- Removable weight inside a skid tube of an underwater vehicle; at least 1.2 N weighed in water. Four a year.
- Datum: the tube's axis, below the hole in its roof. The tube has a 28.2 mm bore.
- An M4 screw comes straight down through a 4.5 mm hole in the hanger that rings the tube, and then through the tube's hole, which is 6 mm wide. Its tip stops 5 mm above the axis. It must draw the weight up against the roof.
- The tube's open end is 64 mm from the screw at the nearest. The weight goes in there, and must be brought under the hole by eye.
- An M8 bolt in the weight's outer end serves as its handle and carries trim washers. It needs 12 mm of thread.
- Chlorinated water, permanently wet.

In water only the excess over water counts, so density pays. A 25 mm bar of 316 stainless, 45 mm long, holds about 21 cm³ and weighs 21 × (8 − 1) = 147 g there, or 1.4 N. Aluminium of the same size would give about 0.35 N. This steel also needs no coating in the pool.

At 25 mm the bar slides freely in the 28.2 mm bore. Drawn up to the roof, its top lies 14.1 mm above the tube's axis, so the M4 screw enters by 9 mm. I tap that hole 12 mm deep, so the screw pulls tight before it bottoms. Its countersink is 6 mm wide, wider than the hanger's 4.5 mm hole that one looks through: when it fills that hole, the bar is in place.

The cross hole sits 34.5 mm from the outer end. The M8 hole, tapped 15 mm and drilled 20 mm deep, ends well short of it. Both ends are faced and chamfered 1 mm to slide in without catching.

CAD program (build123d, mm):

```python
"""Ballast bar. Tapped at one end for its handle, and from above, which is +x, for the screw that holds it; a countersink leads that screw in.
The origin is the centre of the outer end, and the bar runs to -z. In place, it lies 34.5 mm outward of the screw and 1.6 mm above the tube's axis."""

import math
from build123d import *

X = Vector(1, 0, 0)
Z = Vector(0, 0, 1)
ZERO = Vector(0, 0, 0)
CUT = Mode.SUBTRACT
DRILL_POINT = 118
BALLAST, BALLAST_LENGTH, BALLAST_DRILL, BALLAST_TAP = 25, 45, 20, 15
BALLAST_SHIFT = 12  # from a hanger's screw to the middle of its bar, toward the nearer end of the skid
BALLAST_SCREW, BALLAST_SCREW_PITCH, BALLAST_SCREW_DRILL, BALLAST_SCREW_TAP, BALLAST_SCREW_MOUTH = 4, 0.7, 15, 12, 6  # M4
BALLAST_SCREW_CORE, BALLAST_TOP = round(BALLAST_SCREW - BALLAST_SCREW_PITCH, 1), Vector(BALLAST / 2, 0, -BALLAST_LENGTH / 2 - BALLAST_SHIFT)
TRIM_BOLT = 8
TRIM_CORE = 6.8


def rod(d, start, end, way=Z, at=ZERO, mode=Mode.ADD):
    """A round boss or bore along way."""
    with BuildSketch(Plane(Vector(at) + way * start, z_dir=way)) as section:
        Circle(d / 2)
    extrude(section.sketch, amount=end - start, dir=way, mode=mode)


def turned(outline, way=Z, at=ZERO, mode=Mode.ADD):
    """An outline of (diameter, height) corners, revolved about way."""
    frame = Plane(at, z_dir=way)
    with BuildSketch(Plane(at, x_dir=frame.x_dir, z_dir=-frame.y_dir)) as section:
        Polygon(*[(d / 2, h) for d, h in outline], align=None)
    revolve(section.sketch, Axis(at, way), mode=mode)


def point_of(d):
    return d / 2 / math.tan(math.radians(DRILL_POINT / 2))


def drilled(d, depth, way, at):
    """A blind hole that ends in the drill's point."""
    turned([(0, -1), (d, -1), (d, depth), (0, depth + point_of(d))], way, at, CUT)


with BuildPart() as part:
    rod(BALLAST, -BALLAST_LENGTH, 0)
    chamfer(part.edges().filter_by(GeomType.CIRCLE), 1)
    drilled(TRIM_CORE, BALLAST_DRILL, -Z, ZERO)
    rod(TRIM_BOLT, -BALLAST_TAP, 0, mode=CUT)
    drilled(BALLAST_SCREW_CORE, BALLAST_SCREW_DRILL, -X, BALLAST_TOP)
    turned([(0, 0), (BALLAST_SCREW_MOUTH, 0), (BALLAST_SCREW, (BALLAST_SCREW_MOUTH - BALLAST_SCREW) / 2), (BALLAST_SCREW, BALLAST_SCREW_TAP),
            (0, BALLAST_SCREW_TAP)], -X, BALLAST_TOP, CUT)

result = part.part
```
